The stroke of a small eccentric press is set by turning an eccentric bush on the shaft's crank pin. This part locks the bush to the pin and, drawn forward, frees it.

Sizes run forward from the teeth's middle plane.
- Pin: square, 61.9 mm across flats, corners turned to 80 mm, from 2 to 26 mm with a 1 mm end chamfer. Behind 2 mm the flats run out on a 10 mm radius.
- Bush: 48 radial 90-degree vee teeth between 92 and 116 mm across, with tips 1.2 mm forward. At full stroke a gap faces the middle of each flat. Its scale, 61.5 to 64 mm from the axis, needs a pointer. At full stroke the scale's first tick faces the middle of the flat farthest from the shaft's axis.
- An M60 nut with a 110 mm face clamps from the front. It backs off 6 mm for setting.
- Rod force: 200 kN, about 280 kN in an overload, up to 12.25 mm off the pin's axis.
- Oil splash; 60 a year.

An overload twists the joint with 280 kN x 12.25 mm = 3430 N m. The 62 mm square hole bears on 22 mm of the pin, so the flats see 3430 N m / (4 x 25.3² x 22/3 mm³) = 183 N/mm² at their edges. That calls for 42CrMo4 with a nitrided skin. Nitriding distorts little, so the teeth need no grinding afterwards.

The ring is turned, then square and teeth are milled. Its 48 vees match the bush. They reach 1.5 to 1.9 mm below the middle plane, the bush's tips only 1.2 mm, so only the flanks touch and the nut can close all play in the teeth. The square keeps its 0.1 mm on the pin, which lets the ring turn 0.1 degrees either way.

Behind the square the bore opens to 92 mm, because a square carried through would ride on the flats' run-out radius. The front face lies at 28 mm, 2 mm beyond the pin's end, so the nut presses on the ring and not on the pin.

The outside is 116 mm, which leaves the scale in sight. A 3 mm dot in the rim, over the middle of a flat, is the pointer. The ring fits the square four ways round, and goes on with the dot farthest from the shaft's axis.

The model, in FreeCAD:

```python
"""Lock ring. z = 0 is the teeth's middle plane and z runs to the rear, so sizes forward of it are negative here."""

import math
import FreeCAD as App
import Part
from FreeCAD import Vector

X = Vector(1, 0, 0)
Z = Vector(0, 0, 1)
PIN_D = 80
PIN_FLATS = 62
TEETH, TEETH_X, TEETH_TIP, RING_D, RING_X = 48, -53, 1.2, 116, -81


def disc(d, z0, z1):
    return Part.makeCylinder(d / 2, z1 - z0, Vector(0, 0, z0))


def face_teeth(shape, way, turn):
    """Cuts radial 90 degree vees, whose flanks meet on the axis at z = 0, into a face that looks along way."""
    r = RING_D / 2 + 2
    deep = r * math.tan(math.pi / TEETH / 2)
    sections = []
    for k in (0.7, 1):
        root = Vector(r * k, 0, -way * deep * k)
        right = Vector(r * k, deep * k + TEETH_TIP, way * TEETH_TIP)
        left = Vector(r * k, -deep * k - TEETH_TIP, way * TEETH_TIP)
        sections.append(Part.makePolygon([root, right, left, root]))
    vee = Part.makeLoft(sections, True, True)
    return shape.cut([vee.rotated(Vector(0, 0, 0), Z, turn + i * 360 / TEETH) for i in range(TEETH)])


TEETH_BORE = PIN_D + 12
INDEX_DOT = (Vector(RING_D / 2, 0, -6), 3, 1)  # on the lock ring: place, across, deep

bottom = RING_X - TEETH_X

lock = disc(RING_D, bottom, TEETH_TIP)
lock = lock.makeChamfer(1, [e for e in lock.Edges if abs(e.CenterOfMass.z - bottom) < 0.01])
lock = face_teeth(lock, 1, 180 / TEETH)
lock = lock.cut(disc(TEETH_BORE, -3, TEETH_TIP))

# square hole with rounded corners
square = Part.makeBox(PIN_FLATS, PIN_FLATS, -bottom, Vector(-PIN_FLATS / 2, -PIN_FLATS / 2, bottom))
upright = [e for e in square.Edges if abs(e.CenterOfMass.z - bottom / 2) < 0.01]
lock = lock.cut(square.makeFillet(6, upright))

# the dot's cutter starts 1 mm outside the ring
place, across, deep = INDEX_DOT
lock = lock.cut(Part.makeCylinder(across / 2, deep + 1, place + X, -X))

result = lock
Part.show(result)
```
